- Where: a window in a robot's forearm, through which four motor leads leave the hollow joint behind it.
- Window: 24 mm along the arm and 38 mm across, corner radius 8 mm, in a cast collar at least 6 mm deep. Datum: its centre.
- Leads: 5 mm thick each, all 3 mm forward of the centre, at about 4 and 12 mm to either side.
- The joint twists the leads by ±190°. They must not creep through the window, or the twist would reach the motors' sockets.
- Dust and spray must stay out of the motor bay; an oil film is possible.
- It has to hold without screws, as the collar has no room for any.
- 400 a year, 0 to 45 °C.

A rubber plate pressed into the window can seal and grip at once. NBR stands oil, and at this volume the plate is simply laser cut from 6 mm sheet, with no mould.

It is 0.6 mm larger than the window on every side: 25.2 x 39.2 mm with 8.6 mm corners. Pressing it in squeezes the rubber by 3 to 5 %. That holds the plate by friction, and closes its four 5 mm holes onto the leads.

The holes stand in one row where the leads arrive, so none is bent sideways in the rubber. About 3 mm of rubber remain between neighbours and 5 mm at the row's ends. The 6 mm thickness grips each lead over more than its own diameter.

Leads with their plugs on can't pass through a closed 5 mm hole. So each hole has a slit, 7 mm long, straight to the plate's front edge, and its lead is laid in from there before the plate is pressed home. A blade cuts it after the laser without taking rubber away, so the window presses it shut. The model shows it 0.1 mm wide.

The model, in CadQuery:

```python
"""Forearm grommet. x runs forward along the arm and y across it; the window's centre lies at (153, 0)."""

import math
import cadquery as cq

WRIST_BORE = 57


def grommet(window, thickness, holes):
    """A rubber plate that is pressed into a cable way, seals it and grips the leads: (place, diameter) each. Its slits to the holes are cut afterwards."""
    u0, v0, u1, v1, radius = window
    plate = (
        cq.Workplane("XY")
        .center((u0 + u1) / 2, (v0 + v1) / 2)
        .rect(u1 - u0 + 2 * SQUEEZE, v1 - v0 + 2 * SQUEEZE)
        .extrude(thickness)
        .edges("|Z")
        .fillet(radius + SQUEEZE)
    )
    for at, diameter in holes:
        plate = plate.cut(cq.Workplane("XY").moveTo(*at).circle(diameter / 2).extrude(thickness))
    return plate


SQUEEZE = 0.6  # of the rubber in its seat, on every side
J4_TUBE_BORE = 70
LINER_D = WRIST_BORE + 2
LEAD_D = 5
LEAD_RADIUS, LEAD_ANGLES = (LINER_D + J4_TUBE_BORE) / 4, [180 + 14.5 * k for k in (-1.5, -0.5, 0.5, 1.5)]
FORE_WINDOW = (141, -19, 165, 19, 8)  # u0, v0, u1, v1, corner radius
LEAD_OUT = 156
LEAD_SPOTS = [(LEAD_OUT, LEAD_RADIUS * math.sin(math.radians(angle))) for angle in LEAD_ANGLES]
THICKNESS = 6

SLIT = 0.1  # its width in the model; a blade cuts it after the laser, and takes no rubber away


def make_forearm_grommet():
    """The plate, slit from each hole to its front edge, to let in leads with their plugs on."""
    plate = grommet(FORE_WINDOW, THICKNESS, [(spot, LEAD_D) for spot in LEAD_SPOTS])
    length = FORE_WINDOW[2] + 2 * SQUEEZE - LEAD_OUT
    slits = (
        cq.Workplane("XY")
        .pushPoints([(x + length / 2, y) for x, y in LEAD_SPOTS])
        .rect(length, SLIT)
        .extrude(THICKNESS)
    )
    return plate.cut(slits)


result = make_forearm_grommet()
```
